Design the stop that ends the upward travel of a sprung robot wheel. It also has to keep a long coil spring straight.

- Datum: the underside of a fixed aluminium block, with a vertical 12 mm rod running down from it.
- A rubber ring on the rod, 18 mm outside and 3 mm thick, must find its backing 78 mm below the block.
- The spring surrounds both. It is 24 mm outside and 19.6 mm inside, 132 mm long when free and 93 mm as fitted.
- Load: 310 N along the rod, with the whole laden robot on one wheel and two stops sharing it.
- Dry, indoors; 6,000 a year.

A plain tube round the rod answers both tasks: its end backs the rubber ring, and its outside guides the spring. Standard 6063-T6 tube, 16 mm with a 1.5 mm wall, is sawn to 78 mm and tumbled to take off the burrs. Nothing else needs machining.

The 13 mm bore clears the rod by 0.5 mm all round. Outside, the spring has 1.8 mm of room, against 3.8 mm on the bare rod. A spring 5.5 times as long as it is wide tends to bow, so the closer guide is useful.

The end face has 68 mm² of metal, and 310 N on it is 4.6 MPa. The wall is therefore set by stock size and by backing for the ring, not by strength. The tube is trapped between ring and block and needs no fastening.

The model, in build123d:

```python
"""Bump sleeve. Backs the rubber ring and guides the spring.

z = 0 is its lower end, on the ring; its upper end, at z = 78, meets the block's underside.
"""

import math
from build123d import *

Z = Vector(0, 0, 1)
BUMP = 12
TOP_Z = 259
CARRIER, CARRIER_Z = (35, 130, 70), 81
BUFFER = (18, 3)
SPRING_BLOCK = (30, 126, 15)
BLOCK_Z = TOP_Z - SPRING_BLOCK[2]
BUMP_SLEEVE, BUMP_SLEEVE_Z = (16, 1.5), CARRIER_Z + CARRIER[2] + BUMP + BUFFER[1]


def seat(at, way):
    """A place whose z axis points along way."""
    return Plane(Vector(at), z_dir=way).location


def pins(starts, way, d, length, draft=0, mode=Mode.ADD):
    """Round pins from each start along way; with draft they widen as they go."""
    standing = (Align.CENTER, Align.CENTER, Align.MIN)
    with Locations(*(seat(start, way) for start in starts)):
        if draft:
            Cone(d / 2, d / 2 + length * math.tan(math.radians(draft)), length, align=standing, mode=mode)
        else:
            Cylinder(d / 2, length, align=standing, mode=mode)


def disc(d, z0, z1, mode=Mode.ADD):
    pins([(0, 0, z0)], Z, d, z1 - z0, mode=mode)


def sleeve(outer, inner, length):
    with BuildPart() as tube:
        disc(outer, 0, length)
        disc(inner, 0, length, Mode.SUBTRACT)
    return tube.part


d, wall = BUMP_SLEEVE

result = sleeve(d, d - 2 * wall, BLOCK_Z - BUMP_SLEEVE_Z)
```
